Two of these pads support the ends of a battery that lies crosswise on a small drone's top plate. For the pad on the +x side, with the datum at the plate's centre: a middle pad, 3 mm thick, ends at x = 14.3, and the pack must lie level on all three. An M2 screw head, 3.8 mm across and 2 mm high, stands at (18, 0), and another at (27.6, 0). The plate's edge is at x = 23.2, except near y = 0, where it runs out to 30.4 round the second screw. A hard landing presses the pack down with 8 N, perhaps all on one end. The pack must not slide. 3,000 pads a year.

To keep the pack level this pad must also be 3 mm thick. I cut it from silicone sheet, which grips the pack. An adhesive backing, as on the middle pad, holds it to the plate; it must be a kind made for silicone, since common adhesives don't stick to it. A cutting die makes any flat outline at the same cost, so the shape simply follows the free area.

It starts at x = 15.3, 1 mm from the middle pad, and spans y ±13.8. A notch 4.8 mm wide, open toward the centre, passes the first screw head with 0.5 mm a side. The outer edge stays at x = 21.8, inside the plate's edge. At the middle it swells to 25.2 and stops 0.5 mm short of the second head.

The area is about 190 mm², so the whole 8 N on one pad is only 0.04 MPa.

CAD program (FreeCAD, mm):

```python
"""Side pad."""

import math

import FreeCAD as App
import Part
from FreeCAD import Vector

PAD_T = 3
SIDE_PAD = [(25.2, 3.2, 1), (21.8, 7.3, 6), (21.8, 13.8, 2), (15.3, 13.8, 3), (15.3, 2.4, 1), (20.4, 2.4, 2.2)]  # one half


def rounded(corners):
    """A face with a radius at each corner (x, y, radius)."""
    points = [Vector(x, y, 0) for x, y, radius in corners]
    arcs = []
    for i, (x, y, radius) in enumerate(corners):
        corner = points[i]
        to_last = (points[i - 1] - corner).normalize()
        to_next = (points[(i + 1) % len(points)] - corner).normalize()
        half = to_last.getAngle(to_next) / 2
        setback = radius / math.tan(half)
        inward = (to_last + to_next).normalize()
        start = corner + to_last * setback
        middle = corner + inward * (radius / math.sin(half) - radius)
        end = corner + to_next * setback
        arcs.append((start, middle, end))

    edges = []
    for i, (start, middle, end) in enumerate(arcs):
        edges.append(Part.LineSegment(arcs[i - 1][2], start).toShape())
        edges.append(Part.Arc(start, middle, end).toShape())
    return Part.Face(Part.Wire(edges))


def flipped(corners, x=1, y=1):
    return [(c[0] * x, c[1] * y, c[2]) for c in corners[::-1]]


SIDE_PAD_EDGE = SIDE_PAD + flipped(SIDE_PAD, y=-1)

pad = rounded(SIDE_PAD_EDGE).extrude(Vector(0, 0, PAD_T))

result = pad
Part.show(result)
```
